- Bearing for a small latch crank on the inside of a cabinet door.
- Datum: the door's inner face is z = 0, on the axis of an M5 stud that stands up from it.
- The crank is flat steel, 2.66 mm thick, with an 8.4 mm bore. It must run between z = 4.6 and 7.2, right under the link that turns it and the rod that it moves.
- A washer, 10 mm outside, and a locknut on the stud close the stack. The nut is tightened hard, yet the crank must still turn freely.
- Motion: 29° in all, out and back, whenever the latch is worked by hand; light load, greased.
- Indoors.
- 2,000 a year.

The nut's force has to go past the crank, not through it. So the bush stands from door to washer, 7.65 mm high, and the crank turns on an 8 mm journal that is longer than the crank is thick: 3.26 mm against 2.66. That leaves 0.2 mm under the crank and 0.4 above it however hard the nut is tightened.

Below the journal a 12 mm foot, 4.4 mm high, lifts the crank to its level and gives the bush a broad seat on the door. The bore is 5.2 mm, a close fit on the M5 stud.

It is a small round part, so it is turned from free-cutting steel bar. Journal and bore are cut in one chucking and run true to each other; the seat is faced in a second. The outer edges at both ends are broken by 0.4 mm, and zinc plating keeps off rust.

The part in build123d (millimetres):

```python
"""Crank bush."""

from build123d import *

GA13 = 2.28
GA12 = 2.66
FRONT_T = GA13
PIVOT_IN = 12.7
EDGE_BREAK = 0.4
ROD_D = 6.35
ROD_Z = PIVOT_IN
LINK_Z = ROD_Z - ROD_D / 2
BUSH_D = 8
BUSH_FOOT = 12
BUSH_BORE = 5.2
BUSH_SEAT, BUSH_TOP = LINK_Z - GA12 - 0.2, LINK_Z + 0.4


def outline(corners):
    """A closed sketch; a corner's third number is its radius."""
    with BuildSketch(mode=Mode.PRIVATE) as shape:
        Polygon(*[corner[:2] for corner in corners], align=None)
        for u, v, radius in [corner for corner in corners if len(corner) == 3]:
            fillet(shape.vertices().sort_by_distance((u, v, 0))[0], radius)
    return shape.sketch


def turned(*profile):
    """Adds a body of revolution about z from (radius, height) corners."""
    revolve(Plane.XZ * outline(profile), Axis.Z)


bore, r, foot, seat, top = BUSH_BORE / 2, BUSH_D / 2, BUSH_FOOT / 2, BUSH_SEAT - FRONT_T, BUSH_TOP - FRONT_T
with BuildPart() as bush:
    turned((bore, 0), (foot - EDGE_BREAK, 0), (foot, EDGE_BREAK), (foot, seat), (r, seat), (r, top - EDGE_BREAK), (r - EDGE_BREAK, top), (bore, top))

result = bush.part
```
